In an oscillating knife, a 6 mm blade rod strokes 1.6 mm at 18,000 a minute and must be steered as the tool turns. This part guides it, turns it and carries a sprung foot. Heights are from the lower face of the tool's barrel, which has a 22 mm bore 16 mm deep and a wider one above it.

The rod has a 3 mm cross pin, 20 mm long, moving between 20.5 and 22.1 mm up; torque peaks at 2.7 N m. Two bronze bushes of 6 x 10 x 10 mm are to be used. The foot has a 26 mm bore, travels 29 mm and is held by a screw with a 2.5 mm point, at -35 mm when the foot is down. Its spring is 21 mm across and pushes with up to 18 N. A 12 mm blade collar moves with the rod; its top is at -50.5 mm at the bottom of the stroke, and its pin, 4 mm lower, must be reachable. Forty a year.

Several fits on one axis call for a turned part, and the pin and the foot's screw would wear aluminium, so it is tempered 42CrMo4, blackened.

A 22 mm head is pressed into the barrel and reaches 25 mm up. Its top has a slot 3.05 mm wide and 7 mm deep for the cross pin. At its lowest the pin still clears the slot's floor by 1 mm, so it turns the rod without stopping it. At about 7.5 mm radius, 2.7 N m is some 180 N on each side.

Below the barrel a 25.9 mm neck, 62 mm long, guides the foot. A groove lets the screw's point move 29 mm and so limits the travel. The bushes sit 53 mm apart between centres, the lower one as near the blade as the collar allows. Under it a 21.6 mm skirt, 15 mm deep, houses spring and collar, and a 3.5 mm cross hole lets a drift reach the collar's pin.

The model, in CadQuery:

```python
"""Rod guide. Hangs in the barrel by its head, whose slot turns the blade rod. The foot slides on its neck, and the foot's spring sits in its skirt."""

import cadquery as cq

DOG_POINT = 2.5
DOG_POINT_L = 2
LEAD_IN = 0.5
PLAY = 0.05
PRESS = 0.03
TOOL_HOUSING_H = 52
TOOL_HOUSING_Z = 1130
LID_T = 6.35
LID_Z = TOOL_HOUSING_Z + TOOL_HOUSING_H
LID_TOP = LID_Z + LID_T
ROD_BUSH_D, ROD_BUSH_L = 10, 10
TUBE_FLANGE_T = 5.5
TUBE_SHOULDER_T = 1.5
TUBE_SEAT = 1.5
BARREL_L = 95
BARREL_TOP = LID_TOP + TUBE_SEAT - TUBE_FLANGE_T - TUBE_SHOULDER_T
BARREL_Z = BARREL_TOP - BARREL_L
PISTON_Z = -54
SWIVEL_Z = 8
ROD_GUIDE_BORE, ROD_GUIDE_D, ROD_GUIDE_L = 8, 26, 62
GUIDE_HEAD_D, GUIDE_HEAD_L = 22, 25
KEY_SLOT, UPPER_BUSH_Z, SKIRT_L = 7, 6, 15
BLADE_ROD_L = 125
KEY_PIN = 3
BLADE_ROD_Z = LID_TOP + PISTON_Z + SWIVEL_Z - BLADE_ROD_L
COLLAR_PIN = 2
COLLAR_PIN_Z = 16
PRESSER_L, PRESSER_BEAD_L, PRESSER_Z = 71, 10, 987
PRESSER_TRAVEL = 29
FOOT_SCREW_Z = PRESSER_Z + PRESSER_L - PRESSER_BEAD_L / 2
FOOT_SCREW_R = ROD_GUIDE_D / 2 + 0.3 - DOG_POINT_L
SPRING_ROOM = 21.6

end, top, screw = -ROD_GUIDE_L, GUIDE_HEAD_L, FOOT_SCREW_Z - BARREL_Z
skirt_top = end + SKIRT_L
neck_r = ROD_GUIDE_D / 2 - PLAY
head_r = GUIDE_HEAD_D / 2
bore_r = ROD_GUIDE_BORE / 2
bush_r = (ROD_BUSH_D - PRESS) / 2
spring_r = SPRING_ROOM / 2

# Half section: up the outside, then down through the bores
guide = (
    cq.Workplane("XZ")
    .polyline([
        (spring_r + LEAD_IN, end),
        (neck_r - LEAD_IN, end),
        (neck_r, end + LEAD_IN),
        (neck_r, 0),
        (head_r, 0),
        (head_r, top - LEAD_IN),
        (head_r - LEAD_IN, top),
        (bush_r + LEAD_IN, top),
        (bush_r, top - LEAD_IN),
        (bush_r, UPPER_BUSH_Z),
        (bore_r, UPPER_BUSH_Z),
        (bore_r, skirt_top + ROD_BUSH_L),
        (bush_r, skirt_top + ROD_BUSH_L),
        (bush_r, skirt_top + LEAD_IN),
        (bush_r + LEAD_IN, skirt_top),
        (spring_r, skirt_top),
        (spring_r, end + LEAD_IN),
    ])
    .close()
    .revolve(360, (0, 0), (0, 1))
)

key_slot = (
    cq.Workplane("XY", origin=(0, 0, top - KEY_SLOT))
    .rect(ROD_GUIDE_D, KEY_PIN + PLAY)
    .extrude(KEY_SLOT)
)

screw_slot_w = DOG_POINT + 0.1
screw_slot = (
    cq.Workplane("YZ", origin=(-ROD_GUIDE_D, 0, screw + PRESSER_TRAVEL / 2))
    .slot2D(PRESSER_TRAVEL + screw_slot_w, screw_slot_w, 90)
    .extrude(ROD_GUIDE_D + 0.4 - FOOT_SCREW_R)
)

# for the drift of the collar's pin
drift_hole = (
    cq.Workplane("YZ", origin=(0, 0, BLADE_ROD_Z + COLLAR_PIN_Z - BARREL_Z))
    .circle((COLLAR_PIN + 1.5) / 2)
    .extrude(ROD_GUIDE_D / 2, both=True)
)

result = guide.cut(key_slot).cut(screw_slot).cut(drift_hole)
```
